A draw-wire sensor measures fork height on our lift truck. It must hang beside the mast's right-hand rail, a little behind it, and we need its mounting.

The datum is the sensor's centre. The rail's rear edge is 103 in front of it, and the rail's flat outer side is free for 178 further forward. A gusset is welded to that side from 71 above the datum upward, starting 112 in front. The sensor is 46 wide, 190 high and 190 deep, and weighs 3.5 kg. Its back is flat, with two M6 threads 14 deep, 50 above and 50 below the centre. Behind the mounting there is open space for a hand. The wire pulls straight up with about 20 N. The sensor must not shift, or the height reading does. 40 a year.

The sensor's flat back can lie parallel to the rail's outer side, so one flat plate does the job without a bend. It is 9.53 mm S355, laser-cut and welded to the rail.

The plate is 174 long. It laps 45 mm onto the rail for the weld and reaches 26 behind the sensor's centre. It is 148 high, from 80 below the centre to 68 above, where it stays 3 mm under the gusset.

Two 6.6 holes take M6 screws from behind. Through this thickness, a 20 mm screw enters the sensor's thread by about 10 mm.

The weight, 34 N at 95 mm, and the wire's pull are small. The thickness is there for stiffness and a sound weld on a heavy rail, more than for strength.

The model, in OpenSCAD:

```openscad
// Encoder bracket.
//
// x runs forward and y up, with the sensor's centre at ENCODER_AT; z = 0 lies on the rail's outer side, and the sensor sits on the other face.

$fn = 96;

T10 = 9.53;
CLEAR_M6 = 6.6;
RAIL_X = 355;
ENCODER_AT = [252, 588];
ENCODER_SCREW = 60;
SIDES = [-1, 1];
eps = 0.1;

module rect(x0, x1, y0, y1, radius) {
    translate([x0 + radius, y0 + radius])
        offset(r = radius)
            square([x1 - x0 - 2 * radius, y1 - y0 - 2 * radius]);
}

module encoder_bracket() {
    x = ENCODER_AT[0];
    y = ENCODER_AT[1];
    difference() {
        linear_extrude(T10)
            rect(x - 26, RAIL_X + 45, y - 80, y + 8 + ENCODER_SCREW, 6);
        for (j = SIDES)
            translate([x, y + j * (ENCODER_SCREW - 10), -eps])
                cylinder(d = CLEAR_M6, h = T10 + 2 * eps);
    }
}

encoder_bracket();
```
